This nut is the fixed point from which a torque limiter's spring is loaded. It runs by hand along a 2-1/2-16 UN barrel, 63.5 mm across, whose thread is interrupted by two flats 57.15 mm apart. Three 5/16-24 bolts pass through it and push on a plate 90 mm across with a 63.8 mm hole. The bolts are 14.3 mm long under heads 11.1 mm across flats, and their thread stops 1.06 mm short of the head. When the heads seat, the tips must stand out 3.2 mm from the nut's inner face. The spring pushes back with 7.7 kN, shared by the bolts. Production is 6,000 a year.

The thickness follows from the stop: 14.29 mm of bolt less 3.18 mm of stroke leaves 11.11 mm. The seated heads then limit the spring's travel at every setting, with nothing to measure.

Bolts on an 80 mm circle push well inside the 90 mm plate, and their head corners, 6.4 mm from the bolt axis, clear the barrel by 1.8 mm. The 92.1 mm outside leaves 2.1 mm of wall beside the tapped holes. Each hole is counterbored 8.2 mm wide and 1.5 mm deep, to clear the end of the bolt's thread so that the head can seat.

The outside is plain round, since fingers turn it and the bolts do the pressing. The load on the main thread is light, about 12 MPa on its flanks, so free-cutting steel will do. I turn it from heavy tube, with 1 mm chamfers at the bore to start the thread cleanly.

The model, in FreeCAD:

```python
"""Adjusting nut."""

import math

import FreeCAD as App
import Part
from FreeCAD import Vector

INCH = 25.4
BARREL_D = 2.5 * INCH
NUT_D, NUT_T, NUT_CHAMFER, NUT_MOUTH = 3.625 * INCH, 7 / 16 * INCH, 0.8, 1
BOLTS, BOLT_CIRCLE = 3, 80
BOLT_D = 5 / 16 * INCH
RELIEF_D, RELIEF_DEPTH = 8.2, 1.5  # clears the end of the bolt's thread, and leaves the head its seat
BOLT_ANGLES = [math.radians(-90 + i * 360 / BOLTS) for i in range(BOLTS)]
BOLT_PLACES = [Vector(math.cos(a), math.sin(a), 0) * (BOLT_CIRCLE / 2) for a in BOLT_ANGLES]


def circles(shape, radius):
    """The circular edges of the given radius."""
    return [e for e in shape.Edges
            if isinstance(e.Curve, Part.Circle) and abs(e.Curve.Radius - radius) < 1e-4]


nut = Part.makeCylinder(NUT_D / 2, NUT_T)
nut = nut.cut(Part.makeCylinder(BARREL_D / 2, NUT_T + 2, Vector(0, 0, -1)))
nut = nut.makeChamfer(NUT_CHAMFER, circles(nut, NUT_D / 2))
nut = nut.makeChamfer(NUT_MOUTH, circles(nut, BARREL_D / 2))
for place in BOLT_PLACES:
    nut = nut.cut(Part.makeCylinder(BOLT_D / 2, NUT_T + 2, place + Vector(0, 0, -1)))
    nut = nut.cut(Part.makeCylinder(RELIEF_D / 2, RELIEF_DEPTH + 1, place + Vector(0, 0, NUT_T - RELIEF_DEPTH)))

result = nut
Part.show(result)
```
